- Stiffens the mouth of a telescopic boom's outer tube, where the inner one bears on it. Two are used, with their middles 6 and 160 mm from the tube's end.
- The tube is 300 mm high and 220 wide outside, with a 6 mm wall and 12 mm outside corner radii.
- Two guide pads, each 240 mm long, lie on its floor inside, 58 mm to each side of the middle. Their own middles are 125 mm from the tube's end. With the boom fully out and loaded, each presses down with 16.5 kN.
- A hose carrier slides along one side of the boom. Its near face is 135 mm from the boom's middle plane.
- Pad screws enter from outside, 80 mm apart along the tube.
- Rain and grit.
- 24 a year.

First, does the tube need help? Each pad presses 46 mm from the side wall of a floor 208 mm wide. With built-in edges that is 16,500 × 46 × 162 / 208 = 591,000 Nmm. Spread over 240 mm of 6 mm wall, it gives 410 MPa, above the yield of S355. So yes.

The collar is a closed frame, laser-cut from 12 mm S355 and welded round the tube. It stands 25 mm high above and below the tube. With some 80 mm of tube wall acting as its flange, each collar has a section modulus of about 2750 mm³. With the pads evenly pressed, the collar further in takes 119 / 154 of the moment and sees about 166 MPa. If the pads bear harder toward the mouth, the share of the other grows. Even the whole moment on one collar would give some 215 MPa, still below yield.

At the sides it stands out only 22 mm. That puts its face 132 mm from the middle, 3 mm clear of the hose carrier. A welded tube this big can be more than 1 mm off its nominal size, and a collar opened only 0.4 mm over that size then wouldn't slide on. So the opening is cut to the tube itself, 1 mm larger each way, while the outside keeps its size. Before cutting, measure the last 170 mm of the tube, and enter its greatest height and width and its smallest corner radius in the program as `TUBE_SIZE` and `TUBE_CORNER`. Until then they stand at the nominal sizes, which give an opening of 301 × 221 mm. Centre the collar across the tube for welding, to keep the 3 mm. At 12 mm thick it fits between the screw heads. Outer corners have a 25 mm radius, and the edges are broken.

The part in OpenSCAD (millimetres):

```openscad
// Boom collar.

$fn = 96;

WEB = 12;
SLIDE_GAP = 1;  // each way, over the measured tube
EDGE_BREAK = 0.25;  // on cut edges that lie open to the hand
BOOM_SECTION = [300, 220];
BOOM_WALL = 6;
// nominal: enter the measured tube's sizes before cutting
TUBE_SIZE = BOOM_SECTION;
TUBE_CORNER = 2 * BOOM_WALL;

height = BOOM_SECTION[0];
width = BOOM_SECTION[1];
corner = 25;
eps = 0.01;

// Hulls a child set at each corner centre of a rounded rectangle.
module rounded(size, r) {
    hull()
        for (x = [-1, 1], y = [-1, 1])
            translate([x * (size[0] / 2 - r), y * (size[1] / 2 - r), 0])
                children();
}

// Plate with the edges on both faces chamfered.
module plate(size, r) {
    rounded(size, r) {
        cylinder(h = WEB - 2 * EDGE_BREAK, r = r, center = true);
        cylinder(h = WEB, r = r - EDGE_BREAK, center = true);
    }
}

// Cutter for an opening with the edges on both faces chamfered.
module opening(size, r) {
    rounded(size, r)
        cylinder(h = WEB, r = r, center = true);
    for (side = [0, 1])
        mirror([0, 0, side])
            translate([0, 0, WEB / 2 - EDGE_BREAK])
                rounded(size, r)
                    cylinder(h = EDGE_BREAK + eps, r1 = r, r2 = r + EDGE_BREAK + eps);
}

difference() {
    plate([width + 44, height + 50], corner);
    opening([TUBE_SIZE[1] + SLIDE_GAP, TUBE_SIZE[0] + SLIDE_GAP], TUBE_CORNER);
}
```
